- Job: one flat side wall of a sealed, oil-filled transformer tank, and most of that side's cooling surface.
- Datum: middle of the lower edge, on the inner face; z up, y outward.
- Bands above and below: their outer faces lie on y = 0; the panel laps each by 10 mm, at z 0–10 and 470–480.
- Half-round shells, 1.5 mm thick, join its upright edges at x = ±243.
- Two 8 mm rods are welded across the fin tips at z = 15 and 465.
- On one panel, a sign carrier 168 mm wide is welded to two neighbouring tips, z 348–461.
- Fin surface: at least 0.75 m². Depth available: 200 mm.
- Load: −31 to +27 kPa, plus up to 4 kPa of oil head; outdoors.
- Quantity: 3,000 a year.

The wall has to cool and flex without yielding. I fold it from one strip of 1.5 mm S235, so the fins have no seam along their roots. Only their ends are turned in and seam welded.

Five fins, 182 mm deep and 460 mm high, give 5 × 2 × 0.182 × 0.46 = 0.84 m². At a pitch of 108 mm, 99 mm of air stays open between them, and the sign carrier spans two tips. Each fin is 6 mm wide inside, so a cheek can move 3 mm before it meets its neighbour under vacuum.

A cheek acts as a strip about 180 mm wide, fixed at wall and nose: 0.031 × 180²/(2 × 1.5²) = 223 MPa, against a yield of 235. That is close, and 1 mm sheet would pass yield twice over. The noses are rounded 3 mm outside. The fins stop 10 mm short of both edges, which leaves flat laps for the welds to the bands.

The part in CadQuery (millimetres):

```python
"""Fin panel."""

import cadquery as cq

END_X = 243
WALL_T = 1.5
BELT_H = 480
LAP = 10
FIN_GAP = 6
FIN_PITCH = 108
FIN_COUNT = 5
FIN_DEPTH = 182
FIN_W = FIN_GAP + 2 * WALL_T
FIN_END_R, FIN_NOSE_R = 2.5, 3  # the fin line turns the sheets' ends in until they meet and welds them, so the fins end blunt


def fin_body(inset, root, tip):
    """One fold of the wall along +y, or with an inset the oil room in it."""
    width, height = FIN_W - 2 * inset, BELT_H - 2 * (LAP + inset)
    side = (
        cq.Workplane("XZ", origin=(0, 0, BELT_H / 2))
        .rect(width, height)
        .extrude(tip, both=True)
        .edges("|Y")
        .fillet(FIN_END_R - inset)
    )
    return (
        cq.Workplane("XY", origin=(0, root, 0))
        .box(width, tip - inset - root, BELT_H, centered=(True, False, False))
        .edges("|Z and >Y")
        .fillet(FIN_NOSE_R - inset)
        .intersect(side)
    )


fin = fin_body(0, WALL_T, WALL_T + FIN_DEPTH)
oil_room = fin_body(WALL_T, 0, WALL_T + FIN_DEPTH)

result = cq.Workplane("XY").box(2 * END_X, WALL_T, BELT_H, centered=(True, False, False))
for i in range(FIN_COUNT):
    x = (i - (FIN_COUNT - 1) / 2) * FIN_PITCH
    result = result.union(fin.translate((x, 0, 0))).cut(oil_room.translate((x, 0, 0)))
```
